A thruster pod of an underwater scooter hangs under a carrier plate. This piece stays on the plate, and the pod is taken off it by hand. Datum: rear thumb-screw axis on the pod's seat; y forward, z up.

- Pod seat: flat at z 0, round-ended, 151 × 37 with its edge rounded by 3, centred at y 55. M6 threads 9.5 deep at y 0 and 91, for thumb screws 14 long with 15 mm heads.
- A tongue on the seat, 9.9 × 2 and 4.9 high, at y −11, must let the pod fit one way only.
- Carrier plate: underside at z 7.5. M3 screws at x ±9.5, y 31, 61 and 80 reach 5 below it. A 17 mm opening clears the front thumb screw. A window 35 × 18, centred at y 46, lies over the bar.
- Camera mount: base 27 × 18 at y 114, held from below by 2.9 tapping screws at x ±9.7.
- Load: 70 N forward, 55.5 below the seat; pod 2.5 kg.
- Seawater. 3,000 a year.

The thrust tips the pod about the seat: 70 × 55.5 / 91 puts 43 N on the rear thumb screw. That is little, so stiffness and threads decide. At 3,000 a year I die-cast the bar in A380, then drill and tap it and powder-coat it against the sea.

It is a shallow tray, 146 × 33, with a 3 mm web and a rim about 3.5 wide. Solid blocks stay under the thumb screws and bosses under the M3 holes, so the clamping goes straight to the seat. The thumb-screw heads bear at z 5.5, which leaves 8.5 mm of thread in the pod.

Only a pad of 28.5 × 59 rises the last 2 mm to the plate, cut away under the plate's window and round the front screw's head. The M3 screws get 5 mm of thread. The camera mount's screw heads hide in the 2.5 mm hollow below the web. Sideways a plain hollow would be too tight: a head of up to 5.6 would have 0.03 mm to the rim, and the powder coat alone takes more. So the hollow is widened into the rim, to 7 mm across round each of these two holes. That gives the heads 0.7 mm before coating, and leaves 2.8 mm of rim. A cast slot takes the tongue; turned round, the tongue meets the web and holds the pod 2.4 mm off. All walls have 3 to 6° of draft.

The model, in CadQuery:

```python
"""Mount bar. The brief's datum lies at y 162, z 55.5 here."""

import math
import cadquery as cq

SIDES = (1, -1)
CLEAR = 3.2
SEAT_Z = (38, 55.5)
THUMB_Y = (162, 253)
BAR_Y, BAR_SIZE, BAR_TOP, BAR_WEB, BAR_SLOT_Y = 217.5, (146, 33), 61, 3, 151
PLATE_Z = 63
PLATE_SCREWS = [(s * 9.5, y) for s in SIDES for y in (193, 223, 242)]
STATION_WINDOW_Y, STATION_WINDOW = 208, (35, 18)
FORK_Y = 276
FORK_SCREWS = [(s * 9.7, FORK_Y) for s in SIDES]


foot, ceiling = SEAT_Z[1], BAR_TOP - BAR_WEB

bar = (
    cq.Workplane("XY", origin=(0, BAR_Y, foot))
    .slot2D(BAR_SIZE[0], BAR_SIZE[1], 90)
    .extrude(BAR_TOP - foot, taper=3)
    .faces(">Z")
    .edges()
    .fillet(1.5)
)

# the pad under the plate
pad_height = PLATE_Z - BAR_TOP
thumb_relief = (
    cq.Workplane("XY", origin=(0, THUMB_Y[1], BAR_TOP))
    .circle(8.2)
    .extrude(pad_height, taper=-4)
)
window = (
    cq.Workplane("XY", origin=(0, STATION_WINDOW_Y, BAR_TOP))
    .placeSketch(cq.Sketch().rect(22, STATION_WINDOW[1] - 2).vertices().fillet(1.5))
    .extrude(pad_height, taper=-4)
)
pad = (
    cq.Workplane("XY", origin=(0, 217.5, BAR_TOP))
    .placeSketch(cq.Sketch().rect(28.5, 59).vertices().fillet(2))
    .extrude(pad_height, taper=4)
    .cut(thumb_relief)
    .cut(window)
)
bar = (
    bar.union(pad)
    .edges(
        cq.selectors.BoxSelector(
            (-14.5, BAR_Y - 31, BAR_TOP - 0.01), (14.5, BAR_Y + 31, BAR_TOP + 0.01)
        )
    )
    .fillet(0.5)
)

hollow = (
    cq.Sketch()
    .push([(0, BAR_Y)])
    .slot(BAR_SIZE[0] - BAR_SIZE[1], BAR_SIZE[1] - 7, 90)
    .reset()
    .push([(0, y) for y in THUMB_Y])
    .rect(40, 12, mode="s")
    .reset()
    .push([(math.copysign(13, x), y) for x, y in PLATE_SCREWS])
    .slot(7, 7, mode="s")
    .reset()
    # ties the front bosses to the rib
    .push([(math.copysign(13, x), y + 3) for x, y in PLATE_SCREWS[2::3]])
    .rect(14, 6, mode="s")
    .reset()
    .clean()
)
bar = bar.cut(
    cq.Workplane("XY", origin=(0, 0, foot))
    .placeSketch(hollow)
    .extrude(ceiling - foot, taper=6)
)

# room in the rim for the heads of the camera mount's screws
bar = bar.cut(
    cq.Workplane("XY", origin=(0, 0, ceiling))
    .pushPoints(FORK_SCREWS)
    .circle(7 / 2)
    .extrude(foot - ceiling, taper=-6)
)
bar = bar.cut(
    cq.Workplane("XY", origin=(0, 230, ceiling - 0.5))
    .rect(10, 20)
    .extrude(PLATE_Z - BAR_WEB - (ceiling - 0.5), taper=6)
)
bar = (
    bar.copyWorkplane(cq.Workplane("XY", origin=(0, BAR_SLOT_Y, BAR_TOP)))
    .slot2D(11, 2.8)
    .cutBlind(-BAR_WEB - 0.2, taper=5)
)

bar = (
    bar.copyWorkplane(cq.Workplane("XY", origin=(0, 0, PLATE_Z)))
    .pushPoints(PLATE_SCREWS)
    .hole(3)
    .pushPoints([(0, y) for y in THUMB_Y])
    .hole(6.2)
    .pushPoints(FORK_SCREWS)
    .hole(CLEAR)
)

result = bar
```
